- Where the supply cable leaves the flank of a pool robot, something must hold it snugly and keep it from chafing.
- The cable is 11 mm across. Just inside the flank it bends to run along the wall, with its middle 26 mm in from the flank's outer face.
- A rigid guide is screwed on the flank. Measured from its mounting face, its bore tapers from 17.05 mm to 16.0 mm at 20 mm depth and ends there at a shoulder with a 12.5 mm hole, which is 4 mm long and has a sharp outer rim.
- The flank is 3.5 mm thick and has a 16 mm hole on the same axis. The guide has to be centred on it.
- A clamp further in takes the cable's pull; here it only flexes and twists.
- Sun, chlorinated water up to 35 °C.
- 20,000 a year.

Gripping a cable without cutting it calls for rubber. EPDM stands sun and chlorine, and a simple two-part press mould makes the shape.

The outside follows the guide's taper but is 0.6 mm larger in diameter. Pushed home, the wall of about 3 mm is squeezed by some 10% and closes on the cable. The bore is 11 mm over the outer 12 mm, where this grip is wanted.

From there it opens to 13.4 mm at the inner end, where the cable starts its bend. That alone is not quite enough. The cable has 8 + 26 = 34 mm for its bend, and at that radius its inner side stands 34 − √(28.5² − 10.5²) = 7.5 mm off the axis at the sleeve's end, where the bore's radius is 6.7 mm. It would press 0.8 mm into a sharp rubber edge, so that edge is rounded by 0.8 mm. That doesn't free the cable: where the round begins, its side stands 34 − √(28.5² − 9.7²) = 7.2 mm off the axis and the bore's radius is 6.6 mm. It still leans 0.6 mm into the rubber, but on a soft round lip instead of an edge.

A spigot 15.8 mm across stands 2.5 mm out of the guide. It enters the flank's 16 mm hole and centres sleeve and guide together, within 0.1 mm a side.

At the outer end the sleeve alone can't keep the cable from chafing. It stops 4 mm short of the guide's outer face, and a cable that swings by more than about 11° (0.75 mm in 4 mm) rubs on the hard, sharp rim of the 12.5 mm hole. Carried on through that hole, the rubber would be only 0.75 mm thick, too thin to last. So the guide's designer is asked to round the rim by 3 mm, which gives the cable a smooth curve to lean on instead of an edge. The sleeve needs no change for it. But the rim must be rounded before the guide is made: until then the cable is not kept from chafing here.

CAD program (build123d, mm):

```python
"""Cable sleeve."""

import math
from build123d import *

DRAFT = 0.7
CABLE_D = 11


def lean(height, angle=DRAFT):
    return abs(height) * math.tan(math.radians(angle))


def section(points):
    """Half of a round piece, as (radius, height); a third size rounds that corner."""
    face = Face(Wire.make_polygon([(r, 0, z) for r, z, *_ in points]))
    for r, z, rounding in (point for point in points if len(point) == 3):
        face = face.fillet_2d(rounding, [face.vertices().sort_by_distance((r, 0, z))[0]])
    return face


SLEEVE_D, SLEEVE_SEAT = CABLE_D + 5, 20

# Squeezed round the cable by the guide's cone; its end centres the guide in the flank's hole, and has a round lip where the cable bends
r = SLEEVE_D / 2
with BuildPart() as sleeve:
    revolve(section([(CABLE_D / 2 + 1.2, -2.5, 0.8), (r - 0.1, -2.5), (r - 0.1, 0), (r + lean(SLEEVE_SEAT, 1.5) + 0.3, 0), (r + 0.3, SLEEVE_SEAT), (CABLE_D / 2, SLEEVE_SEAT), (CABLE_D / 2, 8)]), Axis.Z)

result = sleeve.part
```
